- A grapple's head has two upright ears, each 30 mm thick, with inner faces 500 mm apart. A 70 mm pin runs through both.
- Between the ears a link tube, 120 mm outside and 436 mm long, swings on the pin.
- This part goes inside each ear, round the pin. It gives the pin more length to bear on and keeps the link in the middle, with 3 to 5 mm of side play in total.
- Round the pin, the ear ends in a radius of 84 mm.
- Load: 45 kN across at each ear, jerks included, and knocks from the tube's end.
- Outdoors; dirt gets between the faces.
- Yearly need: 240.

An ear alone offers the pin only 30 mm. A turned ring of S355, welded to its inner face, adds another 30 mm. Less its chamfers, the bore is then 58 mm long, and 45 kN over 70 × 58 mm is 11 MPa. The ear alone would have 21 MPa.

The same 30 mm sets the link's play: 500 − 2 × 30 − 436 = 4 mm in total.

The outside is 120 mm, equal to the tube, so the two end faces meet over their full width when the link is pushed sideways. It also leaves 24 mm of ear round the ring for the fillet weld.

The bore is 70 mm, in line with the ear's. Chamfers of 1 mm at both ends help the pin across the joint.

CAD program (CadQuery, mm):

```python
"""Head boss."""

import cadquery as cq

LEAD = 1                            # lead-in chamfer
HEAD_PIN_D = 70
HEAD_BOSS_D = 120
HEAD_BOSS_L = 30

result = (
    cq.Workplane("XY")
    .circle(HEAD_BOSS_D / 2)
    .circle(HEAD_PIN_D / 2)
    .extrude(HEAD_BOSS_L)
    .edges("%CIRCLE")
    .chamfer(LEAD)
)
```
